A spray drone needs a tank for 10 litres of crop chemicals that also carries its 4 kg battery; 300 a year. Heights are from the floor, y runs rearward from the aircraft's centre. It hangs by M5 screws at (±152.7, ±52), height 332, on faces parallel to legs that splay 21°, with leg axes 24 mm outside those faces at y = ±73. The battery, 202 × 222 × 72 mm but tapering to 190 × 210 mm at its foot, is centred at y = -17 with its underside at 364, on a plate held by M5 screws at (±105, -87) and (±105, 53), and must slide out rearward. Bolt heads under the body reach down to 441. A 114 mm filler neck stands at y = -231, its foot at 370. A pump hangs below, on a 48 mm square of M5 screws centred at y = 14, beside an outlet at y = -38, both at height 222. Manoeuvres reach 2 g.

A closed, odd-shaped vessel at 300 a year suits rotational moulding: the tool is cheap, and there is no core to withdraw. HDPE resists most crop chemicals and can be welded. The wall is 3 mm, and the outside edges of belly and snout are rounded by 6.5 mm so that the powder fills them. The brim of the battery bay and the rear end of its floor are rounded by 3 mm, since powder can bridge in a sharp edge and leave pores. That is twice the usual least for polyethylene, and keeps the wall even round the edge; 5 mm wouldn't fit at the rear corners, where only 3.3 mm of flat lies beside the bay.

The sides follow the legs' 21° lean, which uses the room between them and gives the hangers flat faces. The floor falls at about 18° from all sides to a flat sump for outlet and pump. A snout carries the filler forward, clear of the body.

The top is sunk to 360 mm as a battery bay. A lip in front reaches 18 mm above the battery's underside. Two rear sills overlap it by only 3.5 mm, so the pack is lifted slightly and drawn out.

Threads don't hold in this wall, so twelve 10 mm holes take welded-in threaded bosses. The neck's opening is 109 mm.

The model, in build123d:

```python
"""Tank."""

import functools
from math import cos, radians, sin, tan
from build123d import *

ARM_Z = 472
PLATE_T = 3
FRAME_GAP = 48
PLATE_Z = ARM_Z - FRAME_GAP / 2 - PLATE_T  # underside of the lower plate
SPLAY = 21
LEG_Y = 73
SKID_X = 300
SKID_Z = 15
LEG_TOP_X = SKID_X - (PLATE_Z - SKID_Z) * tan(radians(SPLAY))
TANK_TOP, TANK_FRONT, TANK_REAR, TANK_WALL, TANK_EDGE_R = 370, -153, 145, 3, 6.5
TANK_HALF, TANK_BELT, TANK_CHINE, SUMP_Z = 163, (308, 290), 256, 222
TANK_STANDOFF = 24
TANK_CLAMP_RUN = 112
TANK_SCREW_OFF = 21
SNOUT_HALF, SNOUT_CHIN, LIP_TOP = 67, 343, 382
NECK_Y = -231
NECK_HOLE = 109
BAY_HALF, BAY_FRONT, BAY_Z, BRIM_R = 117, -135, 360, 3  # the battery's bay; the rear corners leave no room for a larger radius
INSERT_HOLE = 10
SHELF_SCREWS = (105, 70)
BATTERY_Y = -17
SILL_X, SILL_Y, SILL_W, SILL_L, SILL_H = 52, 101, 64, 24, 7.5  # two sills stop the battery at the rear; it is lifted over them
PUMP_Y, PUMP_HOLES, OUTLET_Y, OUTLET_HOLE = 14, 48, -38, 16
UP = (Align.CENTER, Align.CENTER, Align.MIN)
CUT = Mode.SUBTRACT


def corners(x, y):
    return [(x, y), (-x, y), (-x, -y), (x, -y)]


SHELF_BOLTS = [(x, y + BATTERY_Y) for x, y in corners(*SHELF_SCREWS)]
PUMP_SCREWS = [(x, y + PUMP_Y) for x, y in corners(PUMP_HOLES / 2, PUMP_HOLES / 2)]
LEGS = [Rot(0, 0, turn) * Pos(LEG_TOP_X, y, PLATE_Z) * Rot(0, -SPLAY, 0) for turn in (0, 180) for y in (-LEG_Y, LEG_Y)]
TANK_CLAMPS = [leg * Pos(0, 0, -TANK_CLAMP_RUN) * Rot(180 * (k % 2), 0, 0) for k, leg in enumerate(LEGS)]
SIDE_INSERTS = [place * Pos(-TANK_STANDOFF, TANK_SCREW_OFF, 0) * Rot(0, 90, 0) for place in TANK_CLAMPS]
TOP_INSERTS = [Pos(x, y, BAY_Z) for x, y in SHELF_BOLTS]
PUMP_INSERTS = [Pos(x, y, SUMP_Z) * Rot(180, 0, 0) for x, y in PUMP_SCREWS]


def rod(at, along, d, length, mode=Mode.ADD):
    with Locations(Plane(at, z_dir=along)):
        Cylinder(d / 2, length, align=UP, mode=mode)


def hole(at, along, d, depth):
    rod(at, along, d, depth, CUT)


def facet(at, normal, inset=0):
    """Cuts away what lies outside a plane."""
    n = Vector(normal).normalized()
    split(bisect_by=Plane(Vector(at) - n * inset, z_dir=n), keep=Keep.BOTTOM)


def creases(part, least=5):
    """The edges at which two faces meet at an angle."""
    sides = {}
    for face in part.faces():
        for edge in face.edges():
            sides.setdefault(edge, []).append(face.normal_at(edge @ 0.5))
    return [edge for edge, normals in sides.items() if normals[0].get_angle(normals[-1]) > least]


def one(builder):
    return builder.part.solids().sort_by(SortBy.VOLUME)[-1]


@functools.cache
def tank_form(inset):
    """The tank as a solid, inset from its outer skin."""
    s, c = sin(radians(SPLAY)), cos(radians(SPLAY))
    with BuildPart() as belly:
        with Locations((0, (TANK_FRONT + TANK_REAR) / 2, (TANK_TOP + SUMP_Z) / 2)):
            Box(2 * (TANK_HALF - inset), TANK_REAR - TANK_FRONT - 2 * inset, TANK_TOP - SUMP_Z - 2 * inset)
        for x in (-1, 1):
            facet((x * (LEG_TOP_X - TANK_STANDOFF / c), 0, PLATE_Z), (x * c, 0, s), inset)  # parallel to the legs
            facet((x * TANK_HALF, 0, TANK_BELT[1]), (x, 0, -0.65), inset)
            facet((x * 140, 0, TANK_CHINE), (x * 0.34, 0, -1), inset)  # the funnel
            for end, y in ((TANK_FRONT, -1), (TANK_REAR, 1)):
                facet((x * 126, end, TANK_BELT[0]), (x * 1.5, y, 0.06), inset)
                facet((x * 124, end, TANK_BELT[1]), (x * 1.5, y, -0.55), inset)
        with BuildSketch(Plane.XY.offset(TANK_TOP - inset)):  # the snout
            with Locations((0, NECK_Y)):
                Circle(SNOUT_HALF - inset)
                Rectangle(2 * (SNOUT_HALF - inset), 100, align=(Align.CENTER, Align.MIN))
        extrude(amount=-130)
        facet((0, NECK_Y - SNOUT_HALF, SNOUT_CHIN), (0, -1, -1.07), inset)
        for end, y in ((TANK_FRONT, -1), (TANK_REAR, 1)):
            facet((0, end, TANK_CHINE - 2), (0, y * 0.33, -1), inset)
        fillet([e for e in belly.edges().filter_by(Axis.Z) if abs(e.center().X) < SNOUT_HALF + 1 and e.center().Y > NECK_Y + 1], 4 + inset)
        fillet(creases(belly.part), TANK_EDGE_R - inset)
    with BuildPart() as lip:  # the battery's front stop
        with BuildSketch(Plane.XY.offset(LIP_TOP - inset)):
            with Locations((0, BAY_FRONT - 9)):
                RectangleRounded(2 * SNOUT_HALF - 12 - 1.3 * inset, 11 - 1.3 * inset, 5.4 - 0.65 * inset)
        extrude(amount=-19, taper=-22)
        fillet(lip.edges().group_by(Axis.Z)[-1], 5 - inset)
        facet((0, BAY_FRONT - 1, 0), (0, 1, 0), inset)  # its back stands on the bay's rounded brim
    with BuildPart() as bay:
        with BuildSketch(Plane.XY.offset(BAY_Z - inset)):
            with Locations((0, BAY_FRONT + 165)):
                RectangleRounded(2 * (BAY_HALF + inset), 2 * (165 + inset), 14 + inset)
        extrude(amount=30)
        fillet(bay.edges().group_by(Axis.Z)[0], 3 + inset)
    with BuildPart() as sills:
        with BuildSketch(Plane.XY.offset(BAY_Z + SILL_H - inset)):
            with Locations((SILL_X, SILL_Y), (-SILL_X, SILL_Y)):
                RectangleRounded(SILL_W - 2 * inset, SILL_L - 2 * inset, 8 - inset)
        extrude(amount=-SILL_H - 1, taper=-3)
        fillet(sills.edges().group_by(Axis.Z)[-1], 3.5 - inset)
    with BuildPart() as form:
        add(belly.part)
        add(bay.part, mode=CUT)
        if not inset:  # the floor's rear edge runs on into the brim, and both are rounded; sharp edges inside keep the wall even
            fillet(form.edges().sort_by_distance((0, TANK_REAR, BAY_Z))[0], BRIM_R)
        add(lip.part)
        add(sills.part)
        fillet([e for e in creases(form.part) if abs(e.center().Z - BAY_Z + inset) < 0.01 and abs(e.center().Y - SILL_Y) < SILL_L and abs(e.center().X) < SILL_X + SILL_W / 2 + 2], 0.5 + inset)
    return one(form)


with BuildPart() as tank:
    add(tank_form(0))
    add(tank_form(TANK_WALL), mode=CUT)
    hole((0, NECK_Y, TANK_TOP), (0, 0, -1), NECK_HOLE, TANK_WALL + 0.5)
    for place in SIDE_INSERTS + TOP_INSERTS + PUMP_INSERTS:
        with Locations(place):
            Cylinder(INSERT_HOLE / 2, 10, mode=CUT)
    hole((0, OUTLET_Y, SUMP_Z), (0, 0, 1), OUTLET_HOLE, 5)

result = one(tank)
```
